- A lineman swings a fuse holder shut from the ground with a long stick. This part catches the holder's top and leads it sideways to its contact.
- Datum: the closed holder's axis, level with the top edge of its 30 mm ferrule. "Front" is the side the holder comes from.
- It must gather the ferrule from 15 mm off to either side and bring it within 2 mm of centre. A socket above does the final centring, so the closed ferrule must hang free.
- Support: the rear face of a steel lip, 21.3 mm behind the axis, 18 mm wide, flat from 9.5 to 23 mm below the datum.
- Load: sideways knocks from the swinging holder, to be proved by closing tests.
- Rain, ice and dirt, with years between uses.
- 20,000 a year, fitted without adjustment.

Two guides joined behind the ferrule can be a single bent rod, which keeps their spacing true without setting. It is 7.9 mm S355 bar, welded across the back of the lip and then galvanised with it.

At the mouth the rod's centres lie 39 mm from the middle. Less the rod's and the ferrule's radii, that leaves 20 mm on each side, more than the 15 mm asked. The arms then converge to 20.5 mm, where 1.5 mm remains on each side. That is close enough for the socket to take over, and the closed ferrule still hangs free.

The arms reach about 44 mm in front of the axis, so they meet the ferrule well before it latches. Their ends turn upward as hooks. The incoming ferrule therefore meets a smooth bend and not a cut end.

All six bends have the same 12 mm radius at the rod's centre, so one bending tool makes them all.

The part in OpenSCAD (millimetres):

```openscad
// Hook rod. x runs down, y sideways and z to the front; the brief's datum lies at [59, 0, 113].

$fn = 96;

BOLT_Z = 87;
SEAT_Z = 200 - BOLT_Z;  // from the origin forward to the closed holder's axis
FERRULE_D = 30;
SUPPORT_T = 4.76;
LIP_GAP = 1.5;
LIP_Z = SEAT_Z - (FERRULE_D + SUPPORT_T) / 2 - LIP_GAP;
HOOK_D = 7.938;
HOOK_R = 12;
MOUTH_Y = 39;  // the hooks gather the holder and centre it within 1.5 mm
THROAT_Y = 20.5;
HOOK_HALF = [
    [33, MOUTH_Y, 148],
    [67, MOUTH_Y, 155],
    [71, THROAT_Y, SEAT_Z + 5],
    [74, THROAT_Y, LIP_Z - (SUPPORT_T + HOOK_D) / 2]
];
HOOK_PATH = concat(
    HOOK_HALF,
    [for (i = [len(HOOK_HALF) - 1 : -1 : 0])
        [HOOK_HALF[i][0], -HOOK_HALF[i][1], HOOK_HALF[i][2]]]
);

function unit(v) = v / norm(v);

// Stations [point, direction] along the arc that rounds the corner p
function bend(before, p, after, r) =
    let (
        a = unit(p - before),
        b = unit(after - p),
        turn = acos(a * b),
        inward = unit(b - a * cos(turn)),
        start = p - a * r * tan(turn / 2),
        steps = ceil(turn * $fn / 360)
    )
    [for (i = [0 : steps])
        let (t = turn * i / steps)
        [start + r * (a * sin(t) + inward * (1 - cos(t))),
         a * cos(t) + inward * sin(t)]];

// Stations along a polyline with all its corners rounded
function rounded_path(points, r) =
    let (last = len(points) - 1)
    concat(
        [[points[0], unit(points[1] - points[0])]],
        [for (i = [1 : last - 1])
            each bend(points[i - 1], points[i], points[i + 1], r)],
        [[points[last], unit(points[last] - points[last - 1])]]
    );

// A direction square to the path at each station, carried along without twist
function sides(stations, side, i = 0) =
    i == len(stations) ? [] :
    let (
        t = stations[i][1],
        u = unit(side - (side * t) * t)
    )
    concat([u], sides(stations, u, i + 1));

module round_bar(stations, d) {
    n = $fn;
    last = len(stations) - 1;
    us = sides(stations, [0, 1, 0]);
    points = [
        for (i = [0 : last])
            let (u = us[i], v = cross(stations[i][1], u))
            for (j = [0 : n - 1])
                stations[i][0] + d / 2 * (u * cos(360 * j / n) + v * sin(360 * j / n))
    ];
    skin = [
        for (i = [0 : last - 1], j = [0 : n - 1])
            let (
                k = (j + 1) % n,
                a = i * n + j,
                b = (i + 1) * n + j,
                c = (i + 1) * n + k,
                e = i * n + k
            )
            each [[a, b, c], [a, c, e]]
    ];
    ends = [
        [for (j = [0 : n - 1]) j],
        [for (j = [n - 1 : -1 : 0]) last * n + j]
    ];
    polyhedron(points = points, faces = concat(skin, ends), convexity = 4);
}

round_bar(rounded_path(HOOK_PATH, HOOK_R), HOOK_D);
```
